A 40 kg battery slides out rearward through an opening in a bulkhead. We need a catch that keeps it from being pulled right out by accident, yet can be moved out of the way without being taken off.

Datum: the bulkhead's inner face, with x from the robot's middle and z from the floor. The bulkhead is 10 mm thick, and the opening's top edge is at z 284. One countersunk M6 screw comes through from the rear at x 125, z 297, and stands 6 mm past the inner face.

The battery's top is at z 256. Its front lifting lug occupies x 121 to 129 and reaches z 280. A fixed ledge begins at x 136, between z 258 and 264.

Assume a hand pull of 300 N on the lug. It is dry, dusty and indoors. Quantity: 200 a year.

The lug passes only 4 mm under the opening's edge, so a small tongue hanging below that edge will catch it.

I use a 6 mm S235 plate, laser cut, tapped M6 and zinc plated. The thread uses all the screw that stands out. The plate is 20 mm wide and 44 mm long with round ends, from z 263 to 307. It overlaps the lug by 17 mm, clears the battery's top by 7 mm and the ledge by 4 mm.

The pull presses it against the bulkhead, so it bends only over the opening's edge: 300 N × 12.5 mm ÷ 120 mm³ = 31 MPa.

The hole is concentric with the upper end. With the screw eased, the plate turns a quarter toward the robot's middle. Its lower side then lies at z 287, and the lug passes beneath.

CAD program (FreeCAD, mm):

```python
"""Battery stop. Catches the battery's front lug. With its screw eased it swings aside, once something outside the robot carries the battery."""

import FreeCAD as App
import Part
from FreeCAD import Vector

PLATE_T = 6
BATTERY_LUGS = [(125, -150), (-125, 150)]
OUT_STOP_SCREW = (BATTERY_LUGS[0][0], 297)


def slot(length, width, x, y, z):
    """Face of an upright slot in the XZ plane at y, centred on (x, z)."""
    r = width / 2
    h = length / 2 - r
    top_left, top_right = Vector(x - r, y, z + h), Vector(x + r, y, z + h)
    bottom_left, bottom_right = Vector(x - r, y, z - h), Vector(x + r, y, z - h)
    return Part.Face(Part.Wire([
        Part.LineSegment(bottom_right, top_right).toShape(),
        Part.Arc(top_right, Vector(x, y, z + h + r), top_left).toShape(),
        Part.LineSegment(top_left, bottom_left).toShape(),
        Part.Arc(bottom_left, Vector(x, y, z - h - r), bottom_right).toShape(),
    ]))


x, z = OUT_STOP_SCREW
plate = slot(44, 20, x, -PLATE_T, z - 12).extrude(Vector(0, PLATE_T, 0))
screw_hole = Part.makeCylinder(6 / 2, PLATE_T + 2, Vector(x, -PLATE_T - 1, z), Vector(0, 1, 0))

result = plate.cut(screw_hole)
Part.show(result)
```
